A dust box needs a frame that holds its felt filter flat, stays in when the box is tipped out, and comes out by hand for cleaning.

Datum: x, y from the felt's middle, z from the felt's seat. The felt is polypropylene, 116 by 54 by 1 mm, with two slots of 3 by 6 mm at x ±13.35. A fence of 116.6 by 54.6 mm surrounds it. Below is the air outlet, a hole with two flat sides at x ±13.5, from y -12.6 to 4.6, in a floor from z -3.6 to -5.2. A fan guard lies at z -8.4. The box's lid closes at z 8.4 and may press on the frame.

Two litres of air a second pass down through the felt. Fingers must find something to pull. 100,000 a year.

The frame is moulded in polypropylene, the felt's own material, so the two can be welded together and handled as one. It is a grid 1.6 mm thick with 4 mm rails and eight windows, which leaves about 70% of the felt open. Its underside sits at z 0.8, so the felt is squeezed by 0.2 mm and seals at its edge.

Two springy legs pass through the felt's slots and snap under the outlet's flat sides. Each barb catches 0.4 mm. A leg tapers from 0.9 mm at its root to 0.8 mm at the barb, and is as stiff as one of 0.87 mm throughout. Bent that far over 6 mm, it strains by at most 1.5 × 0.9 × 0.4/36 = 1.5%, which polypropylene bears many times. The barbs are ramped both ways, so a straight pull at the legs frees them. With a modulus of 1300 MPa each leg pushes back with 3 × 1300 × 0.274 × 0.4/216 = 2 N. On a 45° ramp with a friction of 0.3 that takes a pull of 3.7 N, or about 7 N for the two. The frame weighs 3 g, so that still holds it well when the box is tipped out. Legs 1.1 mm thick would take 15 N. Small lands on the grid close the slots round the legs.

The grip is a fin along the middle bar, 1.4 mm thick and 6 mm high, that runs from leg to leg. A pull at its middle loads it to only 7.4 × 26.7/(4 × 13) = 4 MPa. The tabs at the ends are no grip, and the frame does not come out by them. They stand 43 mm outside the legs, where the pull of one leg would load the grid to 3.7 × 43/4.1 = 39 MPa, and polypropylene yields at about 30. With legs 1.1 mm thick it would be 78 MPa. The grid bows first, and tips the barbs further under the flats. The middle fin, the tabs and two side fins rise to the lid, which keeps the frame pressed down.

The part in CadQuery (millimetres):

```python
"""Filter frame. A grid that carries the felt and presses it on its seat. Its two legs snap into the box's outlet, and let go at about 7 N.

x and y are from the felt's middle, but z is from the floor that the machine stands on: the felt's seat is at z 57.6.
"""

import cadquery as cq


def pair(x, y):
    """A place on the right, and its twin on the left."""
    return [(x, y), (-x, y)]


WALL = 2
THIN = 1.6
DRAFT = 1
END_PLAY = 0.15
LEDGE_Z = 66
WELL_Z = 52.4
FILTER_SIZE = (116, 54)
FILTER_T = 1
FILTER_Z = 57.6
FILTER_SQUEEZE = 0.2
FRAME_Z = FILTER_Z + FILTER_T - FILTER_SQUEEZE
FRAME_RAIL = 4
OUTLET_W, LEG_W, LEG_T, LEG_BARB, LEG_Z, LEG_SLOT = 27, 5, 0.8, 0.55, 50.6, (3, 6)
LEG_X = OUTLET_W / 2 - END_PLAY


def grown(size, by):
    return (size[0] + 2 * by, size[1] + 2 * by)


def raised(size, spots=((0, 0),)):
    """Drafted fins from the top of the grid up to the ledge."""
    z0 = FRAME_Z + THIN
    return (
        cq.Workplane("XY", origin=(0, 0, z0))
        .pushPoints(spots)
        .rect(*size)
        .extrude(LEDGE_Z - z0, taper=DRAFT)
    )


def frame_leg():
    """A springy leg with a barb toward +y, ramped both ways."""
    ramp = WELL_Z + 0.1
    profile = [
        (0, FRAME_Z),
        (0, ramp),
        (LEG_BARB, ramp - LEG_BARB),
        (LEG_BARB, ramp - LEG_BARB - 0.3),
        (-0.3, LEG_Z),
        (0.05 - LEG_T, LEG_Z),
        (-0.1 - LEG_T, FRAME_Z),
    ]
    sides = (
        cq.Workplane(cq.Plane(origin=(0, 0, FRAME_Z), xDir=(1, 0, 0), normal=(0, 0, -1)))
        .rect(LEG_W, 6)
        .extrude(FRAME_Z - LEG_Z, taper=DRAFT)
    )
    return cq.Workplane("YZ").polyline(profile).close().extrude(LEG_W, both=True).intersect(sides)


columns, rows, (length, width) = 4, 2, FILTER_SIZE
window = [(size - 2 * FRAME_RAIL - (n - 1) * THIN) / n for size, n in zip(FILTER_SIZE, (columns, rows))]
base = cq.Workplane("XY", origin=(0, 0, FRAME_Z))
windows = (
    base.rarray(window[0] + THIN, window[1] + THIN, columns, rows)
    .rect(*window)
    .extrude(THIN)
    .edges("|Z")
    .fillet(1)
)
# Lands that close the felt's slots
lands = (
    base.pushPoints(pair(LEG_X, 0))
    .rect(*grown(LEG_SLOT, WALL))
    .extrude(THIN)
    .edges("|Z")
    .fillet(WALL)
)
frame = base.rect(length, width).extrude(THIN).edges("|Z").fillet(3).cut(windows).union(lands)

for side in (1, -1):
    frame = frame.union(frame_leg().rotate((0, 0, 0), (0, 0, 1), -90 * side).translate((side * LEG_X, 0, 0)))

# A fin to pull by, along the middle bar from leg to leg
frame = frame.union(raised((2 * LEG_X, THIN - 0.2)))
# A tab at each end and a fin on each side; the box's cover presses on these too
frame = frame.union(raised((THIN, 20), pair((length - FRAME_RAIL) / 2, 0)))
frame = frame.union(raised((8, THIN), [(0, side * (width - FRAME_RAIL) / 2) for side in (1, -1)]))

result = frame
```
